A robot's cable loom has to cross from the elbow to the upper arm without being caught when the joint turns through 280°. Design the support that it is tied to. It belongs to the elbow and starts on the back plate of a steel cable duct.

Datum: the joint's axis, with levels measured outward along it. The duct's back plate is at level 135.5 and its open edge at 170.5; the loom leaves there, 240 mm from the axis. It must arrive on the axis itself and turn back inward along it. The upper arm's round head, 138 mm in radius, rises to level 284. It is hollow and open outward, 127 mm in radius inside and down to level 197, so the support may reach into it. Farther out the arm sweeps everything but a wedge round the line from axis to duct, about 30° wide at the duct.

The loom is 25 mm thick, and its leads may not bend tighter than 30 mm. Count on 20 N at the free end. 400 a year.

A single bent rod, welded to the duct's plate, gives the loom a line to follow and leaves it open for tying. It is 14 mm mild steel: 20 N at about 265 mm makes 5.3 N m, or 20 MPa.

The path stays inside the free wedge. It runs straight out for 49 mm, leans 15° toward the axis, and turns 75° more at level 306 to cross over the arm's head. Above the axis it turns 90° inward and ends after 14 mm. The loom lies beside the rod, centres 19.5 mm apart, so I offset the rod by that much and the loom itself meets the axis.

At level 306 the loom's underside is at 293.5, about 9 mm above the head's highest rim.

All three bends lie in one plane and share a radius of 45 mm. The loom's inner side then bends on 32.5 mm, within the leads' limit, and one bending tool makes the piece without turning it.

The part in FreeCAD (millimetres):

```python
"""Cable guide."""

import math
import FreeCAD as App
import Part
from FreeCAD import Vector

FAR = Vector(0, 1, 0)


def side(u, v, level=0):
    """A point of the side view: u to the back, v up, level to the far side."""
    return Vector(u, level, v)


BUNDLE_D = 25
ELBOW_FAR = 128
DUCT_Y = (ELBOW_FAR + 5, ELBOW_FAR + 42.5)
DUCT_WALL = 2.5
DUCT_BEND = (-92, 150)
DUCT_LINE = 113
DUCT_LAY = DUCT_LINE - 4
GUIDE_D, GUIDE_BEND, GUIDE_LEAN = 14, 45, 15  # the loom is tied along a rod on the duct, which leads it round the upper arm's rim to the joint's axis, at the one place that the arm never sweeps
GUIDE_AT, GUIDE_OUT, GUIDE_END = (DUCT_BEND[0] - DUCT_LAY, 131), 306, 14  # where the loom leaves the duct, how far out it runs, and its straight ends
DUCT_W = DUCT_Y[1] - DUCT_Y[0]
GUIDE_INWARD, GUIDE_ASIDE = side(*GUIDE_AT) * (-1 / math.hypot(*GUIDE_AT)), (GUIDE_D + BUNDLE_D) / 2
GUIDE_NORMAL, GUIDE_SLANT = GUIDE_INWARD.cross(FAR), (GUIDE_OUT - DUCT_Y[1] - GUIDE_END - GUIDE_BEND) / math.cos(math.radians(GUIDE_LEAN))
GUIDE_START = side(*GUIDE_AT, DUCT_Y[0] + DUCT_WALL) - GUIDE_NORMAL * GUIDE_ASIDE
GUIDE_PATH = [(DUCT_W - DUCT_WALL + GUIDE_END, GUIDE_LEAN), (GUIDE_SLANT, 90 - GUIDE_LEAN), (math.hypot(*GUIDE_AT) - 2 * GUIDE_BEND - GUIDE_SLANT * math.sin(math.radians(GUIDE_LEAN)), 90), (GUIDE_END, 0)]  # each straight, and the bend after it


def guide_edges():
    """The straights and bends of the guide's centre line, in order."""
    edges, at, way = [], GUIDE_START, FAR
    axis = GUIDE_NORMAL * -1
    for feed, bend in GUIDE_PATH:
        end = at + way * feed
        edges.append(Part.LineSegment(at, end).toShape())
        at = end
        if bend:
            inward = way.cross(GUIDE_NORMAL) * GUIDE_BEND
            centre = at + inward
            half, full = App.Rotation(axis, bend / 2), App.Rotation(axis, bend)
            middle, end = centre - half.multVec(inward), centre - full.multVec(inward)
            edges.append(Part.Arc(at, middle, end).toShape())
            at, way = end, full.multVec(way)
    return edges


path = Part.Wire(guide_edges())
profile = Part.Wire([Part.Circle(GUIDE_START, FAR, GUIDE_D / 2).toShape()])
guide = path.makePipeShell([profile], True, False)

result = guide
Part.show(result)
```
